In a circuit breaker, a bimetal strip that trips on lasting short circuits needs a firm root, insulated from the supply conductor beside it.

Coordinates in mm: x from the housing seam, y back from the front, z up.

- The bimetal's bracket is brazed to plane y = 41.5, at x 4.6 to 11.6, z 31 to 38. The trip bar is 50 mm in front of that plane and only 1 mm above the cold strip. The push there is about 2 N.
- The supply conductor rises at y 41.5 to 43, up to x = 2.3, and has a foot below z = 17.4. In one pole of three, a 4.4 mm rivet head on its front, centred at x = -2.95, z = 21, stands forward to y = 40.9. Keep 2 mm from both.
- Resistor leads pass below z = 19.4 and above z = 28.9; the resistor ends at y = 25.6.
- Walls at x = ±11.7 have 1.42 mm forks at z = 22.75, y = 29 and 37.5. The positive wall also has them at y = 42.25, z = 29 and 44.
- Adjusting keys pass upwards at x = ±8.1, y = 33.5.
- The part carries no load current. 180,000 a year.

Stiffness matters most: if the root tilts by 1 degree, the strip moves 50 x 0.0175 = 0.9 mm at the trip bar, nearly the whole 1 mm gap. As no load current flows through the mount, it can be steel, which is stiffer than copper. Copper plating prepares the surface for brazing.

It is an L of 1.5 mm strip. The foot is 23.2 mm wide and reaches the forks in both walls; the riser enters two more, below and above the bracket. Strip of 1.5 mm in gaps of 1.42 mm sits without play.

The riser is as wide as the bracket, 7 mm, which leaves 2.3 mm to the supply conductor. The foot's full width stops at y = 38.8, 2.7 mm in front of that conductor. The pole with the rivet head sets this edge: at y = 39 only 40.9 - 39 = 1.9 mm would be left, 0.1 mm less than the brief asks. At y = 38.8 it is 2.1 mm, and the foot still reaches the forks at y = 37.5. Its height places it between the two resistor leads.

The foot also lies across the way of both adjusting keys, so it has two 3 mm holes. They are pierced in the flat blank, before the single bend.

CAD program (build123d, mm):

```python
"""Selective mount. Carries the selective bimetal's bracket, apart from the supply conductor."""

from build123d import *

PLAY = 0.1
INNER = 11.7
EDGE = INNER - PLAY
STRIP = 1.5
RISER_Y = 42.25
FOOT_Y, FOOT_Z, KEY_HOLE = (27.6, 38.8), 22.75, 3  # the foot reaches from wall to wall and stops 2.1 before the rivet head
MOUNT = [(FOOT_Y[0], FOOT_Z), (RISER_Y, FOOT_Z), (RISER_Y, 45.5)]
BRACKET_W, BRACKET_Y = 7, RISER_Y - STRIP / 2
BRACKET_X = (BRACKET_W / 2 - EDGE, EDGE - BRACKET_W / 2)
ADJUSTER_Y = -8
KEY_Y = BRACKET_Y + ADJUSTER_Y


def side(x=0):
    return Plane.YZ.offset(x)


def span(u0, v0, u1, v1, mode=Mode.ADD):
    """A rectangle between two corners."""
    Polygon((u0, v0), (u1, v0), (u1, v1), (u0, v1), align=None, mode=mode)


def band(line, thickness, bend=1):
    """The edge of a strip along a centre line, bent with an inside radius of bend x thickness."""
    with BuildSketch() as edge:
        with BuildLine():
            FilletPolyline(*line, radius=(bend + 0.5) * thickness) if len(line) > 2 else Line(*line)
        trace(line_width=thickness)
    return edge.sketch


def strip(line, thickness, x0, x1, bend=1):
    with BuildPart() as part:
        with BuildSketch(side(x0)):
            add(band(line, thickness, bend))
        extrude(amount=x1 - x0)
    return part.part


line = MOUNT
x0 = EDGE - BRACKET_W
x1 = EDGE

with BuildPart() as part:
    add(strip(line, STRIP, x0, x1))
    with BuildSketch(Plane.XY.offset(line[0][1])):
        span(-EDGE, FOOT_Y[0], EDGE, FOOT_Y[1])
    extrude(amount=STRIP / 2, both=True)
    with Locations(*[(x, KEY_Y, line[0][1]) for x in BRACKET_X]):
        Cylinder(KEY_HOLE / 2, 2 * STRIP, mode=Mode.SUBTRACT)

result = part.part
```
